- Carries a stop and a start button inside a robot's open head, facing up.
- The head is a trough 25 mm wide inside, reaching 45 mm to either side of the datum, its middle.
- Two posts with M3 threads, 5.5 mm across flats, hold the panel: one at x = 0, 7 mm to one side of the trough's middle line; one at x = 34.5, 7 mm to the other side.
- Stop button: 16 mm thread, nut 19 mm across flats, head 23.5 mm across.
- Start button: 12 mm thread, nut 15 mm across flats.
- A hard push on the stop: 50 N.
- 500 a year.

The stop takes the hard push, so it goes exactly midway between the posts, at x = 17.25 on the middle line. The start button mirrors it at x = -17.25, where the panel overhangs its nearest post.

One flat laser cut in 2 mm 5052-H32 is enough. Beside the stop's hole 24 - 16.2 = 7.8 mm of width remains, and 50 N at the middle of a 34.5 mm span gives 431 / (7.8 x 2² / 6) = 83 MPa, well below yield; the posts' offset adds some twist.

A width of 24 mm leaves 0.5 on each side in the trough. The panel ends at x = -27, just past the start nut's corners, and at x = 40, 5.5 beyond the outer post. The button holes are 0.2 mm over their threads.

The part in build123d (millimetres):

```python
"""Button panel."""

from build123d import *

T = 2
BOLT_CIRCLE = 14
BOLT_HOLE = 3.2
BEAM_PITCH = 34.5
PANEL_X = (-27, 40)
PANEL_W = 24
PANEL_CORNER = 2
BUTTON_X, BUTTON_PLAY = BEAM_PITCH / 2, 0.2
STOP_THREAD = (16, 1)
START_THREAD = (12, 0.75)
PANEL_POSTS = [(0, BOLT_CIRCLE / 2), (BEAM_PITCH, -BOLT_CIRCLE / 2)]
BUTTON_HOLES = [(side * BUTTON_X, thread[0] + BUTTON_PLAY) for side, thread in ((1, STOP_THREAD), (-1, START_THREAD))]

with BuildPart() as panel:
    with BuildSketch():
        with Locations((sum(PANEL_X) / 2, 0)):
            RectangleRounded(PANEL_X[1] - PANEL_X[0], PANEL_W, PANEL_CORNER)
        for x, d in BUTTON_HOLES:
            with Locations((x, 0)):
                Circle(d / 2, mode=Mode.SUBTRACT)
        with Locations(*PANEL_POSTS):
            Circle(BOLT_HOLE / 2, mode=Mode.SUBTRACT)
    extrude(amount=T)

result = panel.part
```
